The drive housing of a worn lifting aid opens at the front, where it bolts to the back frame. This part closes it and carries the control board. Datum: outer face, midway between the two closing screws; x across, y up.

- Frame and housing face are 3 mm apart here, and the joint between them is clamped through this part. The recess is 119 mm wide and starts at y = -34.5; above, there is room up to y = 28.
- Hatch: 90 × 50 mm, centred at (0, -4), with a foam gasket round it, 3 mm wide and 2 mm thick, in a 1.3 mm deep recess in the housing face.
- M3 closing screws at (±52, 0), flush outside. M4 frame screws pass at (±52, -26) and (±52, 19). All six end in blind holes in the housing.
- Board: 4 mm off the inner face, on M2.5 screws at (±40, -23.5) and (±40, 15.5).
- The board's power stage needs cooling over 40 × 13 mm at (-8, -7.5), through a 1 mm pad pressed to 0.85 mm.
- A grommet for a 4.5 mm hole sits at (40, -10).
- IP56; 200 a year.

Cooling settles the material: the power stage sits in a sealed plastic box, and the lid takes up and spreads its heat. The frame covers the outer face, so the temperature is to be tested. I mill the lid from 6061 plate, which also gives flat faces for gasket and frame, and anodise it.

The plate is 113 × 60 × 3 mm. It fills the gap exactly, so the frame screws clamp through solid metal.

A plateau rises 3.15 mm from the inner face under the power stage. With the board 4 mm off, 0.85 mm remains, which is the pad's pressed thickness. Four bosses of 6 mm diameter set the board's height. Their threads are blind: the drill's point ends just under 6 mm deep in 7 mm of metal, so no board screw makes a leak.

The gasket ends at x = ±48. Closing and frame screws at ±52 therefore stay outside it and, as their holes in the housing are blind, need no seals of their own. Only the lead hole lies within, and its grommet seals that. The closing screws are countersunk, since the frame lies flat on the lid.

The part in build123d (millimetres):

```python
"""Lid. It closes the housing, carries the main board and is the heat sink of its bridge."""

from build123d import *

NECK_TOP = (-6, 85)
LID_T = 3
LID_HALF = 56.5
LID_FROM = 24.5
LID_Y = 58
MOUNT_X, MOUNT_ROWS = 52, (32, 77)
LEAD_AT = (48, 40)
BOARD_LIFT = 4
BOARD_BOSS = 6
BOARD_TAP = (5.2, 4.3)
BOARD_SCREWS = [(x, y) for x in (-40, 40) for y in (-23.5, 15.5)]
HEAT_PAD, HEAT_PAD_AT, HEAT_PAD_T = (40, 13), (-8, -7.5), 1
SIDES = (-1, 1)  # left, right
CUT = Mode.SUBTRACT
ON_BASE = (Align.CENTER, Align.CENTER, Align.MIN)


def outline(corners):
    """A face through corners (x, y, radius)."""
    twice_area = sum(a[0] * b[1] - a[1] * b[0] for a, b in zip(corners, corners[1:] + corners[:1]))
    face = Face(Wire.make_polygon([c[:2] for c in corners][::1 if twice_area > 0 else -1]))
    for x, y, r in corners:
        if r:
            face = face.fillet_2d(r, [face.vertices().sort_by_distance((x, y, 0))[0]])
    return face


def rounded(length, width, radius, at=(0, 0)):
    return outline([(at[0] + x * length / 2, at[1] + y * width / 2, radius) for x, y in ((-1, -1), (1, -1), (1, 1), (-1, 1))])


def both_halves(half):
    return half + [(-x, y, r) for x, y, r in half[::-1]]


def chamfered(profile):
    """A turned profile (r, z) with its corners (r, z, chamfer) broken."""
    points = []
    for before, corner, after in zip(profile[-1:] + profile, profile, profile[1:] + profile[:1]):
        at = Vector(corner[:2])
        points += [at + (Vector(p[:2]) - at).normalized() * corner[2] for p in (before, after)] if len(corner) > 2 else [at]
    return [(p.X, p.Y) for p in points]


def section(profile):
    """The half section of a round piece about Z."""
    return Face(Wire.make_polygon([(r, 0, z) for r, z in chamfered(profile)]))


def drilled(d, depth, tap=0, tap_depth=0):
    """A blind hole down from z = 0 with its drill point, and its thread at the major diameter."""
    mouth = [(tap / 2, 0), (tap / 2, -tap_depth), (d / 2, -tap_depth)] if tap else [(d / 2, 0)]
    return Solid.revolve(section([(0, 0), *mouth, (d / 2, -depth), (0, -depth - 0.3 * d)]), 360, Axis.Z)


FLIP = Rot(180, 0, 0)
MOUNT_HOLES = [(side * MOUNT_X, y - LID_Y) for side in SIDES for y in MOUNT_ROWS]
LID_SCREWS = [(side * MOUNT_X, 0) for side in SIDES]


def lid_sketch():
    top = NECK_TOP[1] - 0.5 - LID_Y
    return outline(both_halves([(LID_HALF, LID_FROM - LID_Y, 3), (LID_HALF, top, 3)]))


def heat_pad_sketch():
    return rounded(*HEAT_PAD, 2, HEAT_PAD_AT)


LEAD_IN_LID = (LEAD_AT[1], LEAD_AT[0] - LID_Y)
PLATEAU = LID_T + BOARD_LIFT - 0.85 * HEAT_PAD_T

with BuildPart() as lid:
    extrude(lid_sketch(), LID_T)
    extrude(heat_pad_sketch(), PLATEAU)
    with Locations(BOARD_SCREWS):
        Cylinder(BOARD_BOSS / 2, LID_T + BOARD_LIFT, align=ON_BASE)
    with Locations([(x, y, LID_T + BOARD_LIFT) for x, y in BOARD_SCREWS]):
        add(drilled(2.05, BOARD_TAP[0], 2.5, BOARD_TAP[1]), mode=CUT)
    with Locations([(x, y, LID_T) for x, y in MOUNT_HOLES + [LEAD_IN_LID]]):
        Hole(2.25)
    with Locations([Pos(x, y) * FLIP for x, y in LID_SCREWS]):
        CounterSinkHole(1.7, 3.4, counter_sink_angle=90)

result = lid.part
```
